- Gathers the light of one LED into a forward beam in a drone's headlight. It also passes the clamping force of the front ring on to the LED board.
- Datum: front face of the LED board, z forward.
- LED: about 5 mm over its corners, on the axis. Live solder joints begin 4.4 mm from the axis on two sides.
- Housing: 15 mm bore, mouth at z = 5.1. The board is 14.6 mm across and can shift in the same bore.
- In front: a flat clear lens, 17.2 mm across, pressed back by a ring whose opening is 16.2 mm. The ring's M18 x 0.5 inner thread surrounds the lens.
- The housing's rim must not take the clamping force.
- Two a craft, 200 a year.

Bare metal beside live joints is the risk here, so the piece stands on a narrow neck. It is 7.6 mm outside, which leaves 0.6 mm to the joints. Board and reflector can shift by 0.2 and 0.1 mm in the bore, so at least 0.3 mm remains. This holds for joints up to 0.8 mm high, because the body spreads over them from z = 1; the wires' ends must be trimmed to that. The 6 mm throat clears the LED.

The neck also presses bare metal on the board all round between the joints and the LED. Solder mask alone is no safe insulation there, and two tracks under the neck could be shorted. The board's designer is therefore asked to keep its front free of copper between 5.4 and 8.2 mm diameter: the neck's 6 to 7.6 mm, with 0.3 mm of shift all round. The tracks go on the board's back, where the thermal pad insulates them, and reach the LED through vias inside the 5.4 mm. The board's drawing is also to limit the joints, with the wires' ends, to 0.8 mm high.

Above the neck the body widens to 14.8 mm and is guided by the bore. The inside opens in three cones to a 15.6 mm mouth, just inside the ring's 16.2 mm opening.

A flange 17.2 mm across and 0.8 mm thick supports the lens and passes inside the ring's thread. Its underside is at z = 5.4, 0.3 mm clear of the housing's rim, so the clamping force goes down the neck to the board.

Aluminium 6061-T6 can be polished to a mirror without plating. Bore and outside are turned in one chucking and stay concentric; a grooving blade forms the back.

The part in build123d (millimetres):

```python
"""Reflector. Stands on the LED board on z = 0, on a neck that keeps clear of the solder joints."""

from build123d import *

BARREL_BORE = 15
BARREL_FLOOR = 2.8
LED_BOARD_T = 0.8
THERMAL_PAD_T = 0.3
LED_BOARD_Z = BARREL_FLOOR + THERMAL_PAD_T
GLASS_D = 17.2
REFLECTOR_Z = 9.3
REFLECTOR_FLANGE = 0.8
REFLECTOR_THROAT, REFLECTOR_MOUTH, REFLECTOR_NECK, REFLECTOR_BODY = 6, 15.6, 7.6, BARREL_BORE - 0.2
GLASS_Z = REFLECTOR_Z + REFLECTOR_FLANGE
REFLECTOR_L = GLASS_Z - LED_BOARD_Z - LED_BOARD_T
REFLECTOR_INSIDE = [(REFLECTOR_THROAT / 2, 0), (REFLECTOR_THROAT / 2, 1.6), (5, 3.2), (6.4, REFLECTOR_L - 1), (REFLECTOR_MOUTH / 2, REFLECTOR_L)]  # radius, z
REFLECTOR_OUTSIDE = [(GLASS_D / 2, REFLECTOR_L), (GLASS_D / 2, REFLECTOR_L - REFLECTOR_FLANGE), (REFLECTOR_BODY / 2, REFLECTOR_L - REFLECTOR_FLANGE),
                     (REFLECTOR_BODY / 2, 3.5), (REFLECTOR_NECK / 2, 1), (REFLECTOR_NECK / 2, 0)]


def outline(plane, points):
    """A polygon on a plane, whichever way round its corners are listed."""
    turning = sum(a[0] * b[1] - b[0] * a[1] for a, b in zip(points, [*points[1:], points[0]]))
    with BuildSketch(plane) as sketch:
        Polygon(*(points if turning > 0 else points[::-1]), align=None)
    return sketch.sketch


with BuildPart() as reflector:
    revolve(outline(Plane.XZ, REFLECTOR_INSIDE + REFLECTOR_OUTSIDE), Axis.Z)

result = reflector.part
```
